- Seals the lid of the dust chamber in a robot vacuum cleaner. A leak here costs suction at the floor.
- Datum: the container's centre and its rim plane; x toward the dust side, in mm.
- Seat: a level rim round the chamber. Its outer edges are at x 95.2 and y +30.2 and -30.2, with corners of 6. The chamber's opening ends at x 92.2 and y +27.2 and -27.2.
- On the hinge side the seat is a shelf that ends at x 26.2; the hinge's parts reach x 22.
- The closed door's flat underside stands 1.5 above the rim. At the catch, opposite the hinge, a window in the door opens it from x 93.75 outward, between y -7.5 and +7.5. The gasket should lift away with the door.
- Underpressure in the chamber: up to 5,000 Pa.
- A small hand-operated catch closes the door, so the closing force must stay low.
- Fine dust, and rinsing with water. Opened about once a day.
- 100,000 a year.

Closed-cell foam suits a light catch: it seals at low pressure and takes up no water when the container is rinsed. It is cut from sheet with a steel-rule die, which costs far less than a moulded seal. The gasket is glued to the door's underside, so it lifts away with the door.

The sheet is 2 mm thick. In the 1.5 mm gap it is squeezed by a quarter, enough to follow small errors in rim and door without loading the catch heavily. In use the underpressure helps, since it presses the door down: 5,000 Pa on about 71 x 59 mm is 21 N.

The rim is 3 mm wide. A strip of 2.4 mm leaves 0.5 mm at the outside and 0.1 mm at the chamber, so the foam lies on the rim over its full width and does not hang into the dust. Under the window at the catch the door misses the outer 0.95 mm of the strip for a length of 15 mm; there only the inner 1.45 mm is squeezed and seals. The ring runs from x 23.2 to 94.7, clear of the hinge, and is 59.4 mm wide. Its far corners are rounded by 5.5 mm to stay on the rim.

The model, in build123d:

```python
"""Door gasket."""

from build123d import *

BIN_W = 188
BIN_L = 58
DOOR_HINGE_X = 20


def rect(x0, x1, y0, y1, r=0):
    with BuildSketch() as outline:
        with Locations(((x0 + x1) / 2, (y0 + y1) / 2)):
            Rectangle(abs(x1 - x0), abs(y1 - y0))
        if r:
            fillet(outline.vertices(), r)
    return outline.sketch


class Slab(BasePartObject):
    """An outline on a plane, extruded straight from z0 to z1."""

    def __init__(self, outline, z0, z1, plane=Plane.XY, mode=Mode.ADD):
        solids = [Solid.extrude(face.moved(Pos(0, 0, z0)), (0, 0, z1 - z0)).moved(plane.location) for face in outline.faces()]
        super().__init__(Part(solids), mode=mode)


FLANGE_X, FLANGE_Y = BIN_W / 2 + 1.2, BIN_L / 2 + 1.2
SEAL_W, SEAL_T = 2.4, 2


def seal_plan(inset=0):
    """The outline of the door's gasket: on the container's rim, and along the hinge on the shelf."""
    x, y = FLANGE_X - 0.5 - inset, FLANGE_Y - 0.5 - inset
    with BuildSketch() as plan:
        add(rect(DOOR_HINGE_X + 3.2 + inset, x, -y, y))
        fillet(plan.vertices().group_by(Axis.X)[-1], max(5.5 - inset, 0.5))
    return plan.sketch


with BuildPart() as gasket:
    Slab(seal_plan() - seal_plan(SEAL_W), 0, SEAL_T)

result = gasket.part
```
